- The large gear of a building-block kit; in this car it sits on the wheel axles and the middle axle.
- Meshes with nylon gears of 12 teeth, module 1, at 24 mm centres. In other models it must also mesh at right angles.
- Datum is its centre. Cross axles (4.8 mm across, arms 1.8 mm) fit at (0, 0) and (0, ±8); kit pins, for 4.9 mm holes, at (±8, 0).
- It alone keeps a wheel's axle from sliding out of the frame, yet a child must be able to push it on.
- 8.2 mm free between the fixed parts on its two faces.
- Up to 0.6 N m when a child wrenches a wheel; dry, indoors.
- We need 180,000 a year.

At 24 mm from a 12-tooth gear, module 1 gives 36 teeth. I make the gear 7.8 mm wide, which leaves 0.2 mm on each side, and bevel the teeth toward both faces so that it can also run at right angles. At 0.6 N m the tooth force is 0.6 / 0.018 = 33 N.

It's moulded in acetal, which runs dry against the nylon mates. The parting line goes through the crown of the teeth, so both bevels draw freely.

Solid, it would be a thick disc that sinks as it cools. So the middle is two crossed bars, one with the three axle holes and one with the two pin holes, and four spokes 1.6 mm wide run to the rim with 2 mm blends. The cross holes are 0.06 mm tight at their waist and widen toward both faces: the axle starts easily and is held in the middle. For this the moulds must hold the faces of hole and axle to 0.015 mm; at the usual 0.1 mm a hole could come out 0.04 mm loose, and the wheel's axle would slide out.

The model, in CadQuery:

```python
"""Big gear."""

import math
import cadquery as cq

PITCH = 8
BEAM_T = 7.8
HOLE, CBORE, CBORE_H = 4.9, 6.2, 0.8
BOSS = 7.2  # width of the bar with the axle holes
AXLE = 4.8
ARM = 1.8
AXLE_GRIP = 0.03
DRAFT = 0.6
SLOPE = math.tan(math.radians(DRAFT))
HALF = BEAM_T / 2
MODULE = 1
BIG = 36
GEAR_RIM, GEAR_CROWN, GEAR_SPOKE, GEAR_BLEND = 14.6, 2.6, 1.6, 2
RIDGE_R, RIDGE_W = 16.9, 0.6  # round the middle of the big gear, on the floor of its tooth gaps
WEB_T = 5.6


def turned(*points):
    """A solid of revolution about z, from (radius, z) corners."""
    return cq.Workplane("XZ").polyline(points).close().revolve(360, (0, 0, 0), (0, 1, 0))


def pin_hole(half=HALF):
    """Pin hole along z, counterbored at both ends and narrowest in the middle."""
    z = half - CBORE_H
    side = [(HOLE / 2 + SLOPE * z, z), (CBORE / 2 - 0.05, z), (CBORE / 2, half + 0.1), (0, half + 0.1)]
    return turned(*[(r, -h) for r, h in side[::-1]], (HOLE / 2, 0), *side)


def cross_hole(grip=AXLE_GRIP):
    """Cross hole along z that grips an axle at its waist."""
    wider = 2 * SLOPE * HALF - grip
    r, a = (AXLE + wider) / 2, (ARM + wider) / 2
    x = math.sqrt(r**2 - a**2)
    lower = (
        cq.Workplane("XY", origin=(0, 0, -HALF))
        .moveTo(x, -a)
        .threePointArc((r, 0), (x, a))
        .lineTo(a, a)
        .lineTo(a, x)
        .threePointArc((0, r), (-a, x))
        .lineTo(-a, a)
        .lineTo(-x, a)
        .threePointArc((-r, 0), (-x, -a))
        .lineTo(-a, -a)
        .lineTo(-a, -x)
        .threePointArc((0, -r), (a, -x))
        .lineTo(a, -a)
        .close()
        .extrude(HALF, taper=DRAFT)
    )
    return lower.union(lower.mirror("XY"))


def teeth(count, module, shift=0.0, addendum=0.9):
    """Outline of an involute gear of 20 degrees with a tooth on +x; each tooth is 0.1 module thin for backlash."""
    angle = math.radians(20)
    pitch = module * count / 2
    base, tip, root = pitch * math.cos(angle), pitch + module * (addendum + shift), pitch - module * (1.25 - shift)
    involute = lambda a: math.tan(a) - a
    half = lambda r: (math.pi / 2 + 2 * shift * math.tan(angle) - 0.1) / count + involute(angle) - involute(math.acos(min(base / r, 1)))
    step = 2 * math.pi / count
    middle = (base + tip) / 2
    at = lambda r, a: (r * math.cos(a), r * math.sin(a))
    outline = cq.Workplane("XY").moveTo(*at(root, -half(root)))
    for k in range(count):
        a = k * step
        outline = (
            outline.lineTo(*at(base, a - half(base)))
            .threePointArc(at(middle, a - half(middle)), at(tip, a - half(tip)))
            .threePointArc(at(tip, a), at(tip, a + half(tip)))
            .threePointArc(at(middle, a + half(middle)), at(base, a + half(base)))
            .lineTo(*at(root, a + half(root)))
            .threePointArc(at(root, a + step / 2), at(root, a + step - half(root)))
        )
    return outline.close()


def double_bevel(count, bore):
    """Blank of a gear that is full height in the middle and bevelled toward both faces."""
    r = MODULE * count / 2
    side = [(r + 1.2, GEAR_CROWN / 2), (r + 0.3, GEAR_CROWN / 2 + 0.5), (r - 0.8, HALF), (bore + SLOPE * HALF, HALF)]
    return turned(*[(x, -z) for x, z in side[::-1]], *side, (bore, 0))


axle_bar = (
    cq.Workplane("XY")
    .placeSketch(cq.Sketch().rect(BOSS, 25).vertices().fillet(2.6))
    .extrude(HALF, both=True, taper=DRAFT)
)
pin_bar = cq.Workplane("XY").slot2D(2 * PITCH + BEAM_T, BEAM_T).extrude(HALF, both=True, taper=DRAFT)
# the four spokes blend into a step inside the rim
windows = (
    cq.Workplane("XY")
    .cylinder(WEB_T, GEAR_RIM - 0.2)
    .cut(cq.Workplane("XY").box(2 * GEAR_RIM, GEAR_SPOKE, WEB_T))
    .cut(cq.Workplane("XY").box(GEAR_SPOKE, 2 * GEAR_RIM, WEB_T))
    .edges("|Z")
    .fillet(GEAR_BLEND)
)
web = cq.Workplane("XY").cylinder(WEB_T, GEAR_RIM + 0.5).cut(windows)
ridge = cq.Workplane("XY").circle(RIDGE_R).circle(GEAR_RIM + 1).extrude(RIDGE_W / 2, both=True)

result = (
    teeth(BIG, MODULE)
    .extrude(HALF, both=True)
    .intersect(double_bevel(BIG, GEAR_RIM))
    .union(ridge)
    .union(web)
    .union(axle_bar)
    .union(pin_bar)
)
axle_hole = cross_hole(grip=2 * AXLE_GRIP)  # the gear alone keeps a wheel's axle in the frame
for y in (-PITCH, 0, PITCH):
    result = result.cut(axle_hole.translate((0, y, 0)))
for x in (-PITCH, PITCH):
    result = result.cut(pin_hole().translate((x, 0, 0)))
```
